A robot's gripper swings through 90° on this axle, driven by a gear at its middle.

Datum: mid-length.
- Two ball bearings, bore 12 mm and 8 mm wide, with inner faces at ±28 mm. They must also locate the axle endways. Their housings end at ±38 mm.
- An aluminium yoke with two ears, from ±11 to ±27.5 mm, bore 15.00 mm. A steel gear, 21.8 mm wide with the same bore, sits between them.
- Gear and both ears must turn together, each with a standard keyway for a 5 × 5 mm key. The axle is pushed in endways through all three.
- Torque 20.7 N m. The gear's teeth press sideways with 735 N, and the loaded yoke adds up to 194 N.
- Two swings per 6 s cycle.
- 200 a year.

One key through gear and both ears keeps them in line, so the shaft has a single seat 50 mm long, 5 mm wide and 3 mm deep. Past its rounded ends the key bears on 11.5 mm of each ear. The pressure there is 20,700 / 7.5 over 2 × 11.5 × 2 mm, or 60 MPa, which the aluminium takes.

The middle is 14.97 mm in diameter, so it slides through the 15 mm bores. At ±28 mm it steps down to 12.01 mm journals, a light press in the bearings, and the two shoulders locate it endways. The total length is 73 mm, inside the housings.

For bending I count only a 12 mm core under the key seat: (735 + 194) × 64 / 4 over 170 mm³ gives 87 MPa, modest for C45. The shaft is turned from bar, with centres in both ends. The seat is milled afterwards, and the surface is blackened.

The model, in CadQuery:

```python
"""Flip shaft."""

import math
import cadquery as cq

KEYWAY = {5: (3, 2.3), 6: (3.5, 2.8)}  # DIN 6885: depth in the shaft and in the hub
WRIST_BEARING_BORE, WRIST_BEARING_W = 12, 8
LOWER_W = 56
SHAFT_D = 15
SHAFT_KEY = 5
SHAFT_KEY_L = 50
LEAD_IN = 0.5

SHAFT_END, CENTRE_DEEP, JOURNAL_R = LOWER_W / 2 + WRIST_BEARING_W + LEAD_IN, 2.5, (WRIST_BEARING_BORE + 0.01) / 2  # journals m5
SHAFT_HALF = [
    (SHAFT_D / 2 - 0.015, LOWER_W / 2 - 0.3),
    (SHAFT_D / 2 - 0.315, LOWER_W / 2),
    (JOURNAL_R, LOWER_W / 2),
    (JOURNAL_R, SHAFT_END - LEAD_IN),
    (JOURNAL_R - LEAD_IN, SHAFT_END),
    (CENTRE_DEEP * math.tan(math.radians(30)), SHAFT_END),
    (0, SHAFT_END - CENTRE_DEEP),
]
SHAFT_PROFILE = [(r, -z) for r, z in SHAFT_HALF[::-1]] + SHAFT_HALF

shaft = cq.Workplane("XZ").polyline(SHAFT_PROFILE).close().revolve(360, (0, 0), (0, 1))

seat_floor = SHAFT_D / 2 - KEYWAY[SHAFT_KEY][0]
key_seat = (
    cq.Workplane("YZ")
    .workplane(offset=seat_floor)
    .slot2D(SHAFT_KEY_L, SHAFT_KEY, 90)
    .extrude(SHAFT_D - seat_floor)
)

result = shaft.cut(key_seat)
```
